The seedling turntable is a disc of 2.5 mm sheet, 350 mm across, carried on a hub from below. The hub's flange is 76 mm across and 6 mm thick, with four M6 threads on a 56 mm circle. A 30 mm spigot centres the sheet and ends level with its top. Inside it is the open end of the drive shaft's bore.

Design the piece on top that clamps the sheet to the hub. M6 x 12 screws are planned. The cups' flanges begin 88 mm from the centre.

The drive torque stays under 10 N m. The harder case is an operator leaning on the rim with 100 N, 175 mm out. Potting soil and water fall on the table all day. One per machine, 500 a year.

A hand on the rim makes 100 N x 0.175 m = 17.5 N m. The opposite side of the table then tries to lift, and with screws alone the thin sheet would be held only under four small heads.

A disc 124 mm across holds it down out to 62 mm from the centre, well past the hub's flange and still 26 mm clear of the cups. It has no centre hole, so it also covers the shaft's bore and keeps soil out.

Sheet DC01, 2 mm thick, is enough. The screws then pass 4.5 mm of sheet and have 7.5 mm left for the 6 mm flange.

The plate is a flat laser-cut blank with four 6.6 mm holes on the 56 mm circle, powder coated against wet soil.

The model, in CadQuery:

```python
"""Centre plate."""

import cadquery as cq

TABLE_BOLT_R = 28

result = (
    cq.Workplane("XY")
    .circle(124 / 2)
    .extrude(2)
    .faces(">Z")
    .workplane(origin=(0, 0, 2))
    .polarArray(TABLE_BOLT_R, 45, 360, 4)
    .hole(6.6)
)
```
